- Turns oil pressure into the push that reduces a variable pump's stroke.
- Datum: mouth of its bore, depths along the axis.
- Bore: 20 mm, in iron, from 19.5 to 50 mm deep, with open case room below. A plug closes the mouth and ends at 14 mm.
- Rod: 9.94 mm ball on a 5.5 mm shank. The ball's centre travels from 30 mm deep at full stroke to 42.8 mm at zero. The rod leans 11.4° from the axis at first and 4.6° at the end. It is fitted first and cannot be reached afterwards.
- Follower spring: 13.5 mm outside, between plug and piston, 8.5 mm long at full stroke.
- Pressure: 50 to 270 bar above the piston, case pressure below; at most 8.5 kN.
- Mineral oil, 20 to 90 °C.
- Make 1,500 a year.

Pressure acts on one end, the rod's ball on the other, and the bore alone guides the piston. It is 19.97 mm across and 31 mm long. Between 26.5 and 22.2 mm of it stays in the bore, which seals well enough without a ring.

- **Socket 15 mm below the top:** the ball's centre never leaves the bore. The leaning rod's side force, 8.5 kN x tan 4.6° = 0.7 kN at zero stroke, therefore acts within the guided length and hardly tips the piston.
- **Pocket, 14 x 7.5 mm:** at full stroke only 1 mm is left under the plug, so the spring has to sit inside the piston. A 2.5 mm web remains above the socket.
- **Hollow skirt:** its mouth is 17 mm wide, narrows to 15 and ends in a cone, so it funnels the rod's ball into the socket out of sight. The leaning shank clears it by 1.8 mm.

All faces are round about one axis, so it is turned. 42CrMo4 is hardened and ground for the sliding fit.

The part in OpenSCAD (millimetres):

```openscad
// Control piston. Z = 0 is its pressure end, 15 mm below the mouth of the bore at full stroke; the rod's end points to -Z.

$fn = 96;

FILM = 0.03;  // oil film of a running fit
KNUCKLE_D = 10;
SERVO_D = 20;
SERVO_L = 31;
SERVO_SOCKET = 15;
SERVO_POCKET = [14, 7.5];  // diameter, depth
eps = 0.01;

SERVO_R = (SERVO_D - FILM) / 2;
SERVO = [
    [SERVO_R - 0.5, 0],
    [SERVO_R, -0.5],
    [SERVO_R, 0.5 - SERVO_L],
    [SERVO_R - 0.5, -SERVO_L]
];
// funnels the rod into its socket
SERVO_SKIRT = [
    [8.5, -SERVO_L],
    [7.5, 2 - SERVO_L],
    [7.5, -SERVO_SOCKET - 2.3],
    [KNUCKLE_D / 2 + 0.2, -SERVO_SOCKET]
];

module piston() {
    rotate_extrude()
        difference() {
            polygon(concat([[0, 0]], SERVO, SERVO_SKIRT, [[0, -SERVO_SOCKET]]));

            // pocket
            translate([-eps, -SERVO_POCKET[1]])
                square([SERVO_POCKET[0] / 2 + eps, SERVO_POCKET[1] + eps]);

            // knuckle socket
            translate([0, -SERVO_SOCKET])
                circle(d = KNUCKLE_D);
        }
}

piston();
```
